Design the palm-side pocket that holds an index finger against the back panel of a soft therapy glove. Take the end of the panel's finger, on its inside face, as datum. The panel is 22 mm wide there and 23 mm wide 59 mm further back, where the pocket's mouth must lie. The finger is up to 18 mm wide, about 12 mm thick near the tip and 19 mm at the mouth. A separate fingertip piece closes the end: a half-round arch of 11 mm outside radius whose axis rises from the panel at 65 degrees. That axis meets the pocket's own 13.5 mm back from the datum and 3 mm below the panel, and the two pieces join along a mitre. When the glove opens the hand, the pocket lifts the finger with about 2 N. It touches skin, must bend with the finger, and is needed 20,000 times a year.

Two newtons is little for a sewn edge, so comfort and a cheap flat blank decide the piece. I use 2 mm neoprene, die cut, which bends with the finger and needs no forming tool.

Worn, it arches through 180 degrees at 9 mm inside radius. That gives the 18 mm the finger needs, and an outside of 22 mm that matches the panel's end and the fingertip piece.

The finger thickens toward the hand, so the trough slopes by 10 degrees. It is about 12 mm deep inside at 13 mm from the end, and 20 mm at the mouth.

On the flat, the arch takes π × 10 = 31 mm of width. The side walls add 3.4 mm each at the end and 10.8 mm each at the mouth, so the blank tapers from 53 to 38 mm. Its narrow end is cut to the curve that becomes the mitre when the cloth is bent. The two edges sewn to the panel are each about 43 mm long.

CAD program (FreeCAD, mm):

```python
"""Index pocket.

The origin is not the end of the panel's finger. It lies on the outside of the side wall next to the thumb, where the arch begins,
13.5 mm back from that end and 3 mm below the panel. x points away from the panel, square to the trough; y runs along the trough
toward the fingertip, and z points out of that wall.
"""

import math
import FreeCAD as App
import Part
from FreeCAD import Vector

CLOTH = 2
TIP_W = 22
RADIUS, WRAP, RISE = TIP_W / 2, 180, 10
POCKET_DEPTH, FINGERTIP_RISE = 14, 65  # the depth at which the axes of trough and fingertip meet, plus the arch's outside radius; degrees
MOUTH, END = 59, 118

rise = math.radians(RISE)
fingertip_rise = math.radians(FINGERTIP_RISE)

# Where the axes of trough and fingertip meet, from the end of the panel's finger
depth = POCKET_DEPTH - RADIUS
elbow_y = -RADIUS / math.sin(fingertip_rise) - depth / math.tan(fingertip_rise)

# The mitre is the plane y = x * mitre; the mouth is square to the trough
mitre = math.tan((fingertip_rise - rise) / 2)
mouth = (MOUTH - END - elbow_y) * math.cos(rise) + depth * math.sin(rise)

# Where mitre and mouth meet the panel
mitre_x = -depth / math.cos(rise) / (1 - mitre * math.tan(rise))
mouth_x = mouth * math.tan(rise) - depth / math.cos(rise)


def side_wall(z):
    """A flat side wall with its upper face at z."""
    corners = [
        Vector(mitre_x, mitre_x * mitre, z),
        Vector(mouth_x, mouth, z),
        Vector(0, mouth, z),
        Vector(0, 0, z),
    ]
    face = Part.Face(Part.makePolygon(corners + corners[:1]))
    return face.extrude(Vector(0, 0, -CLOTH))


def arch_section(angle):
    """The cloth's section along the trough, so far round the arch."""
    inner = RADIUS - CLOTH
    high = inner * math.sin(angle) * mitre  # the mitre is met at the cloth's inside face
    corners = [
        Vector(r * math.sin(angle), y, r * math.cos(angle) - RADIUS)
        for r, y in ((RADIUS, mouth), (RADIUS, high), (inner, high), (inner, mouth))
    ]
    return Part.makePolygon(corners + corners[:1])


steps = math.ceil(WRAP / 8)
arch = Part.makeLoft([arch_section(math.radians(WRAP) * k / steps) for k in range(steps + 1)], True, False)

result = arch.multiFuse([side_wall(0), side_wall(CLOTH - 2 * RADIUS)])
Part.show(result)
```
